Inside an electric cylinder a long 12 mm screw turns at up to 3,000 rpm, with its far end inside the hollow rod. That end would whip without support, so it needs a bearing that slides along the rod. Zero is the shoulder where the screw steps down to a journal, 8 mm across and 12 long. A 12 mm washer is screwed against the journal's end. The rod's bore is honed steel, 14.5 mm, greased, and moves past at up to 500 mm/s without turning. During assembly the rod is slid on from the washer's end. Total sideways play should stay under 0.2 mm from 5 to 40 °C. Air has to pass, since the rod's bore is closed at its far end. We fit 1,000 a year.

Acetal runs on greased steel without scoring the honed bore, and turns quickly from rod. Outside and bore are cut in one chucking so they run true to each other.

The outside is 14.42 mm and the bore 8.06 mm. That gives 0.08 mm of play in the rod and 0.06 on the journal, 0.14 in all. The bush may turn with the screw or stay with the rod, whichever drags less.

At 11.8 mm long it has 0.2 mm of end play on the 12 mm journal, so the washer tightens on steel and never pinches the plastic. The washer's end has a 0.8 mm chamfer to guide the rod on.

One groove, 3 mm wide and 1.2 deep, is milled along the outside for the air. It leaves about 2 mm of wall over the journal.

The model, in CadQuery:

```python
"""Tip bush."""

import cadquery as cq

TIP_D = 8
ROD_ID = 14.5  # honed: the tip bush slides in it
TIP_BUSH_D, TIP_BUSH_ID, TIP_BUSH_L, AIRWAY_W, AIRWAY_DEPTH = ROD_ID - 0.08, TIP_D + 0.06, 11.8, 3, 1.2

bush = (
    cq.Workplane("XY")
    .circle(TIP_BUSH_D / 2)
    .extrude(TIP_BUSH_L)
    .faces(">Z")
    .edges()
    .chamfer(0.8)
    .faces(">Z")
    .workplane()
    .hole(TIP_BUSH_ID)
)

# lets the air in the rod pass
airway = (
    cq.Workplane("XY")
    .center(TIP_BUSH_D / 2, 0)
    .rect(2 * AIRWAY_DEPTH, AIRWAY_W)
    .extrude(TIP_BUSH_L)
)

result = bush.cut(airway)
```
